On a rehabilitation glove with an open palm, one flap has to go from the back of the hand round the ball of the thumb to the underside of the wrist. Its seam with the back panel runs from the cuff edge to 53 mm ahead of it, 38 to 42 mm out from the wrist's centreline. At the front the ball of the thumb stands 73 mm out from the centreline and reaches 34 mm below the seam; near the cuff it runs out into a wrist of 36 mm half width. Under the wrist the outer face lies 21 mm below the seam, and takes a 32 × 24 mm hook patch reaching from 1 mm beyond the centreline to 23 mm on the thumb's side. A wrist strap hooks onto the ball. The foot of the thumb's actuator stands over it, on a web of cloth that is sewn on, and twists with up to 0.14 N m. Yearly need: 20,000, worn on damp skin.

The ball of the thumb curves both ways. A flat piece would fold over it, and the actuator's foot would stand on a loose pleat and rock. I therefore shape 2 mm loop-faced neoprene warm over a pad. The loops take the closing patch and the strap's hook wherever they land.

From the seam the flap flares outward, rounds the ball at an outside radius of 13 mm at the front, and climbs the palm to a flat under the wrist. Toward the cuff the flare dies away. The flat starts at least 24 mm out on the thumb's side, so the whole patch lies on it, and ends 3 mm past the centreline, which leaves 2 mm of cloth beyond the patch.

The front edge is 53 mm ahead of the cuff edge, so the closed wrap goes round the thumb's root and holds the foot down against its twist.

CAD program (build123d, mm):

```python
"""Inner flap. It is sewn to the back panel, carries the web of cloth that the thumb's foot stands on, and goes round the ball of the thumb to the palm.
x runs toward the wrist, with the cuff edge at 73; y runs from the wrist's centreline toward the thumb; z runs up toward the back of the hand, with the seam at -13."""

import functools
import math
from build123d import *

CLOTH = 2
PANEL_FRONT, CUFF_X, SEAM_Z, WRIST = -14, 73, -13, 38  # WRIST: half the width of the cuff
DECK_FROM = 31
PANEL_ROWS = (  # x, edge at the little finger, edge at the thumb, width of the rounded shoulder; the first and last rows are trimmed off
    (-21, -45, 45, 5), (PANEL_FRONT, -44.5, 45, 5), (-7, -44, 45, 5), (0, -43.5, 45, 5), (7, -43, 44.5, 5), (14, -42.5, 43.5, 5), (20, -41.5, 42, 5.5),
    (26, -39.5, 39.5, 7), *((x, -WRIST, WRIST, 8) for x in range(DECK_FROM, CUFF_X + 7, 6)))
PALM_Z = -38
THENAR_R = 12
THENAR_FRONT, THENAR_SEAM_R, THENAR_FOOT_R, THENAR_FLAT = 20, 3.5, 10, 18
THENAR_ROWS = {  # at these rows of the back panel: y and z of the ball's centre, the flap's outside radius round it, and the slope of the palm up from it
    14: (62, -35.5, 13, 28), 20: (62, -36.5, 13, 29), 26: (61.5, -37.5, 13, 29), 31: (60, -36.8, 12, 27), 37: (57.5, -35.8, 10.5, 25),
    43: (53, -34.5, 9.5, 25), 49: (47.5, -32, 9.5, 24), 55: (40, -28, 9.5, 17), 61: (31, -23.5, 11, 5)}
INNER_END = -3
HOOK_T = 1


def sin(angle):
    return math.sin(math.radians(angle))


def cos(angle):
    return math.cos(math.radians(angle))


def walk(path):
    """Frames along the middle of a band that starts at the origin toward +x. A step is a length, or (radius, angle) for a bend, up if positive."""
    frames = [Location()]
    for leg in path:
        if isinstance(leg, tuple):
            centre = math.copysign(leg[0], leg[1])
            frames.append(frames[-1] * Pos(0, 0, centre) * Rot(0, -leg[1], 0) * Pos(0, 0, -centre))
        else:
            frames.append(frames[-1] * Pos(leg, 0, 0))
    return frames


def leg_length(leg):
    return leg[0] * math.radians(abs(leg[1])) if isinstance(leg, tuple) else leg


def developed(path):
    return sum(map(leg_length, path))


def reached(path, run):
    """The frame so far along a band."""
    k = next(k for k in range(len(path)) if developed(path[:k + 1]) >= run)
    share = (run - developed(path[:k])) / leg_length(path[k])
    return walk([*path[:k], (path[k][0], share * path[k][1]) if isinstance(path[k], tuple) else share * path[k]])[-1]


INNER_Z = PALM_Z + CLOTH + 2 * HOOK_T  # the inner flap's outside, under the wrist
FLARE_ROWS = [row for row in PANEL_ROWS if row[0] >= min(THENAR_ROWS)]
FLARE_OVER = 3  # the form runs on past the seam and past the flap's end


def flare_line(row):
    """Points on the middle of the inner flap: down from the seam, out round the ball of the thumb, up the palm and along under the wrist."""
    x, _, edge, _ = row
    y, z, r, slope = THENAR_ROWS.get(x, (WRIST - THENAR_R, INNER_Z + THENAR_R, THENAR_R, 0))
    r, seam_y = r - CLOTH / 2, edge - CLOTH / 2
    out, down = y - seam_y - THENAR_SEAM_R, SEAM_Z - z
    top = math.sqrt(out ** 2 + down ** 2 - (r + THENAR_SEAM_R) ** 2)
    flare = math.degrees(math.atan2(out, down) + math.atan2(r + THENAR_SEAM_R, top))
    rise = INNER_Z + CLOTH / 2 - z + r * cos(slope) - THENAR_FOOT_R * (1 - cos(slope))
    path = [FLARE_OVER, (THENAR_SEAM_R, flare), top, (r, -flare - 90 - slope), rise / sin(slope) if slope else 0, (THENAR_FOOT_R, slope)]
    start = Plane((x, seam_y, SEAM_Z + FLARE_OVER), x_dir=(0, 0, -1), z_dir=(0, 1, 0)).location
    path.append((start * walk(path)[-1]).position.Y - THENAR_FLAT)
    flat = [Vector(x, THENAR_FLAT + (INNER_END - FLARE_OVER - THENAR_FLAT) * k / 10, INNER_Z + CLOTH / 2) for k in range(11)]
    return [(start * reached(path, developed(path) * k / 36)).position for k in range(36)] + flat


@functools.cache
def flare_splines(side):
    """The inner flap's outside (1) or inside (-1) at each row; where it tapers, the wall is cut on the slant."""
    lines, splines = [flare_line(row) for row in FLARE_ROWS], []
    beside = lambda items, k: (items[max(k - 1, 0)], items[min(k + 1, len(items) - 1)])
    for i, line in enumerate(lines):
        points, (before, after) = [], beside(lines, i)
        for k, point in enumerate(line):
            behind, ahead = beside(line, k)
            normal = (after[k] - before[k]).cross(ahead - behind).normalized()
            point += normal * (side * CLOTH / 2 / (1 - normal.X ** 2))
            points.append(Vector(point.Y, point.Z))
        splines.append(Edge.make_spline(points, parameters=list(range(len(points)))))
    return splines


with BuildPart() as flap:
    for row, outside, inside in zip(FLARE_ROWS, flare_splines(1), flare_splines(-1)):
        with BuildSketch(Plane.YZ.offset(row[0])):
            with BuildLine():
                add([outside, inside])
                Line(outside @ 0, inside @ 0)
                Line(outside @ 1, inside @ 1)
            make_face()
    loft()
    with Locations((THENAR_FRONT, INNER_END, SEAM_Z)):
        Box(CUFF_X - THENAR_FRONT, 3 * WRIST, 2 * WRIST, align=(Align.MIN, Align.MIN, Align.MAX), mode=Mode.INTERSECT)

result = flap.part
```
